This part joins a 1.5 m welding table to the spindle that carries it. The datum is the face of the spindle's flange, which is 215 mm in diameter and 40 mm thick. A spigot of 99.91 mm stands on it to centre the table. Twelve M16 × 65 countersunk screws, on an 85 mm radius from 15° in equal steps, come through the 25 mm table plate and need 20 mm of thread in the flange. A 12 mm dowel at 0° on the same radius only helps to find the holes. Six ribs, 76 mm wide and 45 mm deep, run out under the table every 60° and are cut to suit this part. The bearing housing does not turn; it starts 54 mm behind the datum. The worst moment is 12.4 kN m. Forty a year.

The screws set the web: 65 − 25 − 20 leaves 20 mm between table and flange. That is thin for 12.4 kN m, so the part reaches back round the flange as a deep collar and takes the ribs on its outside. In all it is 50 mm thick, enough for the ribs' full 45 mm. It ends 30 mm behind the datum, 24 mm short of the housing.

A hexagon 300 mm across flats gives each rib a flat to be welded to, and leaves 42 mm of wall at the flats. The 216 mm recess clears the flange; only the 100 mm bore centres. The dowel's hole is 12.5 mm, so it cannot fight the spigot.

The outermost screw sees about 4 × 12.4/(12 × 0.17) = 24 kN, light work for an M16.

It is flame-cut from S355 plate. Seat and bore are milled after welding, with the table lying on its finished face, so both run true to it.

The part in build123d (millimetres):

```python
"""Table hub. Its seat on the spindle's flange lies on z = 0."""

import math
from build123d import *

def polar(radius, angle, centre=(0, 0)):
    return centre[0] + radius * math.cos(math.radians(angle)), centre[1] + radius * math.sin(math.radians(angle))


def circle_of(radius, count, start=0, centre=(0, 0)):
    return [polar(radius, start + 360 * k / count, centre) for k in range(count)]


METRIC = {3: (0.5, 2.5, 3.4, 5.5, 2, 2.4), 4: (0.7, 3.3, 4.5, 7, 2.8, 3.2), 5: (0.8, 4.2, 5.5, 8, 3.5, 4.7), 6: (1, 5, 6.6, 10, 4, 5.2), 8: (1.25, 6.8, 9, 13, 5.3, 6.8),
          10: (1.5, 8.5, 11, 16, 6.4, 8.4), 12: (1.75, 10.2, 13.5, 18, 7.5, 10.8), 16: (2, 14, 17.5, 24, 10, 14.8), 20: (2.5, 17.5, 22, 30, 12.5, 18)}
CLEAR = {m: row[2] for m, row in METRIC.items()}
SPINDLE_FLANGE_D = 215
SPIGOT_D = 100
SLOTS = 6
TABLE_SCREWS = circle_of(85, 12, 15)
TABLE_DOWEL_AT = (85, 0)
TABLE_DOWEL_HOLE = 12.5
TABLE_HUB_AF, TABLE_HUB_T, TABLE_HUB_WEB, TABLE_HUB_RECESS = 300, 50, 20, SPINDLE_FLANGE_D + 1  # the ribs are welded to its six flats


class BlindHole(BasePartObject):
    """A plain hole along -z."""

    def __init__(self, d, depth):
        super().__init__(Solid.make_cylinder(d / 2, depth, Plane.XY.offset(-depth)), mode=Mode.SUBTRACT)


def hub_outline():
    with BuildSketch() as sketch:
        RegularPolygon(TABLE_HUB_AF / 2, SLOTS, major_radius=False, rotation=180 / SLOTS)
    return sketch.sketch


with BuildPart() as hub:
    extrude(Pos(0, 0, TABLE_HUB_WEB) * hub_outline(), -TABLE_HUB_T)
    BlindHole(TABLE_HUB_RECESS, TABLE_HUB_T)
    Hole(SPIGOT_D / 2)
    with Locations(*TABLE_SCREWS):
        Hole(CLEAR[16] / 2)
    with Locations(TABLE_DOWEL_AT):
        Hole(TABLE_DOWEL_HOLE / 2)

result = hub.part
```
